- Rear lid of a small sealed camera housing that pans inside a fork; it also holds the camera.
- Origin: middle of the housing's rear face; y across, z up, mm.
- Housing: face 78 wide and 50 high, opening 58 x 37 with corners of 6.5, O-ring in the face close round the opening. M2.5 threads at (±35, ±10), usable for 6.
- Camera block, 95 g: a flange 2.5 thick with screw holes at y = ±22. It ends 3 inside the rear face and must be centred by the lid.
- Room: the fork's throat is a cylinder of radius 52 about the vertical pan axis, 29 in front of the face. It is 52 high, its upper and lower edges rounded by 8.
- Inside pressure up to 1.2 bar; sewage outside.
- 200 a year.

The fork's throat limits this lid more than strength does. At 4 mm thick and 78 mm wide, its side edges sweep a radius of √(33² + 39²) = 51.1 mm inside the 52. The throat narrows toward top and bottom, where square corners would hit it, so the corners are cut off by 6 mm.

It is milled from 6061 plate. A spigot 3 mm deep enters the opening with 0.1 mm of play all round and centres the camera. The camera's two M2.5 threads sit in the spigot, where the lid is 7 mm thick. They end blind with about 2 mm of metal behind them, so no water can follow a screw.

At 1.2 bar the area inside the seal, about 2,500 mm², pushes with 300 N, or 75 N on each of the four screws. Their button heads lie in counterbores 2 mm deep, out of the fork's way.

CAD program (FreeCAD, mm):

```python
"""Pod back: the housing's rear lid. Here x runs rearward from the pan axis, so the housing's rear face is at x = 29; y and z are as in the brief."""

import FreeCAD as App
import Part
from FreeCAD import Vector

CORNER_R = 6.5
POD_REAR = 29
POD_Z = 25
POD_ROOM, POD_BACK_T, POD_SPIGOT = (29, 18.5), 4, 3
POD_BACK_SCREWS, ZOOM_SCREWS = [(y, z) for y in (-35, 35) for z in (-10, 10)], (-22, 22)
PITCH = {2: 0.4, 2.5: 0.45, 3: 0.5, 4: 0.7, 5: 0.8, 6: 1, 8: 1.25, 10: 1, 12: 1.5}
CLEAR = {2: 2.4, 2.5: 2.9, 3: 3.4, 4: 4.5, 5: 5.5, 6: 6.6, 8: 9}
X = Vector(1, 0, 0)


def box(y, z, x0, x1):
    """A block from -y to y and from -z to z."""
    return Part.makeBox(x1 - x0, 2 * y, 2 * z, Vector(x0, -y, -z))


def edges_along_x(shape):
    return [e for e in shape.Edges if e.BoundBox.XLength > 1]


def at_x(x, points):
    return [Vector(x, y, z) for y, z in points]


def holes(places, way, d, depth):
    """Holes into a face that looks along way."""
    return [Part.makeCylinder(d / 2, depth, place, way * -1) for place in places]


def tapped(places, way, size, engaged):
    """Blind threads for screws that enter by engaged, with run-out and core hole below."""
    thread = round(engaged + 1.6 * PITCH[size] + 0.05, 1)
    core = round(thread + 1.6 * PITCH[size] + 0.05, 1)
    return holes(places, way, size, thread) + holes(places, way, size - PITCH[size], core)


def counterbored(heads, way, size, grip, d, sunk):
    """Screw holes, given by the faces that the heads bear on."""
    return holes(heads, way, CLEAR[size], grip) + holes([head + way * sunk for head in heads], way, d, sunk)


back = POD_REAR + POD_BACK_T
plate = box(39, POD_Z - 2, POD_REAR, back)
plate = plate.makeChamfer(6, edges_along_x(plate))
spigot = box(POD_ROOM[0] - 0.1, POD_ROOM[1] - 0.1, POD_REAR - POD_SPIGOT, POD_REAR)
spigot = spigot.makeFillet(CORNER_R - 0.1, edges_along_x(spigot))

cover = plate.fuse(spigot).removeSplitter()
for hole in counterbored(at_x(back - 2, POD_BACK_SCREWS), X, 2.5, POD_BACK_T - 2, 5.2, 2):
    cover = cover.cut(hole)
for hole in tapped(at_x(POD_REAR - POD_SPIGOT, [(y, 0) for y in ZOOM_SCREWS]), X * -1, 2.5, 3.5):
    cover = cover.cut(hole)

result = cover.removeSplitter()
Part.show(result)
```
